A robot's spring balancer hangs on a pin by this bracket, which pulls with up to 9.2 kN and swings as the arm leans. It holds a sealed spherical roller bearing, 52 mm outside and 18 mm wide, whose centre lies 88 mm from the flat steel end face of the balancer, 190 mm across, to which the bracket is permanently joined on the centre line. On the arm's side the pin has a 33 mm shoulder right up to the bearing; on the other side a 36 mm washer and a screw hold the inner ring, and the bearing must be replaceable from there. 3,000 a year, in a dusty plant.

The bracket is a straight tension piece, so a plate does it: S235, 31.75 mm thick, plasma-cut to 130 by 76 mm with a pilot hole. The square end is welded to the balancer's face.

The bearing's seat is then milled from the outer side, 24.9 mm deep, which puts the 18 mm ring in the middle of the plate and the pull on the centre line. The floor keeps a 46 mm hole. It holds the outer ring and still passes the pin's 33 mm shoulder with room to tilt. A groove for a 52 mm circlip closes the seat on the side where the bearing has to come out.

Beside the seat about 800 mm² of steel remains, so 9.2 kN makes 12 MPa. That is low enough for millions of swings. The thickness is there for the bearing, its floor and its circlip, rather than for strength.

CAD program (CadQuery, mm):

```python
"""Balancer lug. The pin's axis is x = y = 0, the end at x = 88 meets the balancer's face, and z = 0 is the side toward the arm."""

import cadquery as cq

BEARING_PRESS = 0.01  # interference of a bearing's ring in its housing (M7) or on its journal (k5); a ball bearing with both rings tight has C3 clearance
LEAD = 0.5  # lead-in chamfer
BORE_CLIPS = {35: (37, 1.5, 1.6), 40: (42.5, 1.75, 1.85), 52: (55, 2, 2.15), 75: (78, 2.5, 2.65)}  # DIN 472: groove, ring thickness, groove width


def bore_groove(d, z):
    """For the circlip that lies on a bearing whose face is at z."""
    groove, _, width = BORE_CLIPS[d]
    return cq.Workplane("XY", origin=(0, 0, z)).circle(groove / 2).extrude(width)


EYE_BEARING_OD, EYE_BEARING_W = 52, 18
CAN_Z = (88, 610)
EYE_T = 31.75
EYE_R = 42
EYE_CLIP = (EYE_BEARING_OD, (EYE_T + EYE_BEARING_W) / 2)


def make_balancer_lug():
    return (
        cq.Workplane("XY", origin=(-EYE_R, 0, 0))
        .box(EYE_R + CAN_Z[0], 2 * 38, EYE_T, centered=(False, True, False))
        .faces(">Z").workplane(origin=(0, 0, EYE_T))
        .cboreHole(EYE_BEARING_OD - 6, EYE_BEARING_OD - BEARING_PRESS, (EYE_T + EYE_BEARING_W) / 2)
        .faces(">Z").edges("%CIRCLE").chamfer(LEAD)
        .edges("|Z and <X").fillet(8)
        .cut(bore_groove(*EYE_CLIP))
    )


result = make_balancer_lug()
```
